Behind a servo motor's stator, one body must hold brake, rear bearing, resolver and two cable connectors. Heights run forward from its rear face. A cover enters there with a 52 mm register, 4.5 mm long, and four M3 screws at 21 mm from both centre lines. The resolver's 37 mm ring lies from 9.5 to 15.5 mm, held by three M2.5 screws at radius 21. The 26 x 8 mm bearing starts at 21.4 mm, with a 1.4 mm spring washer behind it. The 40 mm brake seats at 30 mm on three M3 screws, on a 35 mm circle, and holds 0.8 N m. At 37 mm the stator housing begins, with a 44 mm bore and four M3 rods at radius 25.2. Two 26 mm square connector flanges sit on one side, 28.6 mm apart at height 22.7, each on four M2.5 screws 19.8 mm apart. The motor runs on 210 V, and the power connector's earth lead ends at an M3 screw inside the body, entered from the rear at height 10.5 and radius 22.3. Leads from stator, brake and connectors must reach the rear, sealed from coolant. Yearly need: 400.

The two connector flanges need 28.6 + 26 = 54.6 mm side by side, so the body is a block of 61.5 x 60 x 37 mm. It is milled from 6061-T6 in three set-ups: rear, front and the connectors' side.

The bores on the axis step down inwards from both ends. From the rear come the 52 mm room and the 37 mm resolver seat. From the front come the 40 mm brake cup and the 26 mm bearing bore. The front spigot, cup and bearing bore are cut in one set-up, so they run true to each other.

Four straight wells of 10.5 mm run 30.5 mm deep from the rear and just break into the brake cup, so the leads of stator and brake run through almost straight. They leave 2.25 mm of wall round the bearing. Two 15 mm ports join two of them from the connectors.

The 6 mm spigot carries an O-ring. Behind its groove the cup's wall is only 1.2 mm.

CAD program (CadQuery, mm):

```python
"""Brake housing."""

import math
import cadquery as cq

PLAY = 0.04  # a spigot under its bore
LEAD = 0.5  # lead-in chamfers
EDGE = 0.3  # broken edges
CORD_GROOVE_W = 1.4
CORD_GROOVE_DEEP = 0.8
CORD_AT = 1.2  # from a spigot's root to its groove
PITCH = {2: 0.4, 2.5: 0.45, 3: 0.5, 4: 0.7}
DRILL_POINT = 140
BLOCK_L = 37
REAR_BEARING = (10, 26, 8)  # 6000
TIE_R = 25.2
TIE_ANGLE = 58
TIE_THREAD = 7.5
HOUSING_BORE = 44
BLOCK_W, BLOCK_PAD = 60, 1.5  # the pad is the connectors' side
ROOM_D, ROOM_L = 52, 10.5  # the room that takes the cover's register
RESOLVER_SEAT_L, RESOLVER_ROOM_D, RESOLVER_ROOM_L = 15.5, 34, 18.5
BLOCK_HOLE, REAR_SEAT_AT, BRAKE_FACE_AT, BLOCK_SPIGOT_L = 21, 20, 30, 6
WELL_D, WELL_R, WELL_ANGLE, WELL_L = 10.5, 20.5, 30, 30.5  # four straight ways for the leads: two from the ports, two from stator and brake
ELBOW_Y, ELBOW_AT, ELBOW_SCREWS = 14.3, 22.7, 19.8
PORT_D, PORT_DEEP, ELBOW_THREAD = 15, 13.5, 6
EARTH_R = 22.3
EARTH_ANGLE = 263
EARTH_THREAD = 7.5
X_PAD = -BLOCK_W / 2 - BLOCK_PAD
BRAKE_D = 40
BRAKE_PCD = 35
BRAKE_THREAD = 8
RESOLVER_D = 37
CLEAT_R = 21
CLEAT_THREAD = 7
REAR_SCREW_AT = 21
REAR_THREAD = 7.5


def polar(r, angle, side=0):
    """The point r out at that angle, and side to the left of it."""
    c, s = math.cos(math.radians(angle)), math.sin(math.radians(angle))
    return (r * c - side * s, r * s + side * c)


def ring_of(r, count, start=0):
    return [polar(r, start + 360 / count * k) for k in range(count)]


TIE_HOLES = [polar(TIE_R, a) for a in (TIE_ANGLE, 180 - TIE_ANGLE, 180 + TIE_ANGLE, -TIE_ANGLE)]
WELLS = [polar(WELL_R, a) for a in (WELL_ANGLE, 180 - WELL_ANGLE, 180 + WELL_ANGLE, -WELL_ANGLE)]
BRAKE_HOLES = ring_of(BRAKE_PCD / 2, 3)
REAR_HOLES = [(x * REAR_SCREW_AT, y * REAR_SCREW_AT) for x, y in ((1, 1), (-1, 1), (-1, -1), (1, -1))]
CLEAT_HOLES = ring_of(CLEAT_R, 3, 60)
BASE_HOLES = [(u * ELBOW_SCREWS / 2, v * ELBOW_SCREWS / 2) for u in (-1, 1) for v in (-1, 1)]
PORTS = [(-ELBOW_Y, ELBOW_AT), (ELBOW_Y, ELBOW_AT)]


def turned(points):
    """Half a section revolved about z, from (diameter, z) corners."""
    return cq.Workplane("XZ").polyline([(d / 2, z) for d, z in points]).close().revolve(360, (0, 0), (0, 1))


def annulus(inner, outer, z0, z1):
    return turned([(inner, z0), (outer, z0), (outer, z1), (inner, z1)])


def cord_groove(bore, root, way):
    """The O-ring's groove in a spigot that stands from z = root, upward (way 1) or downward."""
    return annulus(bore - 2 * CORD_GROOVE_DEEP, bore, root + way * CORD_AT, root + way * (CORD_AT + CORD_GROOVE_W))


def spigot(d, root, end, lead=LEAD):
    return turned([(0, root), (d, root), (d, end - math.copysign(lead, end - root)), (d - 2 * lead, end), (0, end)])


def bore(d, mouth, floor, lead=LEAD):
    return turned([(0, mouth), (d + 2 * lead, mouth), (d, mouth + math.copysign(lead, floor - mouth)), (d, floor), (0, floor)])


def drilled_depth(d, thread):
    return thread + 3 * PITCH[d]


def tapped_holes(places, d, thread):
    """What drill and tap take out of blind holes whose mouths are at those places."""
    core, deep = d - PITCH[d], drilled_depth(d, thread)
    hole = turned([(0, 0), (d, 0), (d, -thread), (core, -thread), (core, -deep), (0, -deep - core / 2 / math.tan(math.radians(DRILL_POINT / 2)))]).val()
    return cq.Workplane("XY").pushPoints(places).eachpoint(lambda place: hole.moved(place), True)


def on_top(points, z):
    return [cq.Location((x, y, z)) for x, y in points]


def from_below(points, z):
    return [cq.Location((x, y, z), (180, 0, 0)) for x, y in points]


def on_pad(points, x):
    return [cq.Location((x, y, z), (0, -90, 0)) for y, z in points]


top = BLOCK_L + BLOCK_SPIGOT_L
block = (
    cq.Workplane("XY")
    .box(BLOCK_W + BLOCK_PAD, BLOCK_W, BLOCK_L, centered=(True, True, False))
    .translate((-BLOCK_PAD / 2, 0, 0))
    .faces("<Z or >Z")
    .edges()
    .chamfer(EDGE)
)
block = (
    block.union(spigot(HOUSING_BORE - PLAY, BLOCK_L, top))
    .cut(cord_groove(HOUSING_BORE, BLOCK_L, 1))
    .cut(bore(ROOM_D, 0, ROOM_L))
    .cut(bore(RESOLVER_D, ROOM_L, RESOLVER_SEAT_L))
    .cut(annulus(0, RESOLVER_ROOM_D, RESOLVER_SEAT_L, RESOLVER_ROOM_L))
    .cut(bore(BRAKE_D, top, BRAKE_FACE_AT))
    .cut(bore(REAR_BEARING[1], BRAKE_FACE_AT, REAR_SEAT_AT))
    .cut(cq.Workplane("XY").circle(BLOCK_HOLE / 2).extrude(top))
    .cut(cq.Workplane("XY").pushPoints(WELLS).circle(WELL_D / 2).extrude(WELL_L))
    .cut(cq.Workplane("YZ", origin=(X_PAD, 0, 0)).pushPoints(PORTS).circle(PORT_D / 2).extrude(PORT_DEEP))
)
block = (
    block.cut(tapped_holes(on_pad([(y + u, z + v) for y, z in PORTS for u, v in BASE_HOLES], X_PAD), 2.5, ELBOW_THREAD))
    .cut(tapped_holes(on_top(TIE_HOLES, BLOCK_L), 3, TIE_THREAD))
    .cut(tapped_holes(on_top(BRAKE_HOLES, BRAKE_FACE_AT), 3, BRAKE_THREAD))
    .cut(tapped_holes(from_below([polar(EARTH_R, EARTH_ANGLE)], ROOM_L), 3, EARTH_THREAD))
    .cut(tapped_holes(from_below(CLEAT_HOLES, ROOM_L), 2.5, CLEAT_THREAD))
    .cut(tapped_holes(from_below(REAR_HOLES, 0), 3, REAR_THREAD))
)

result = block
```
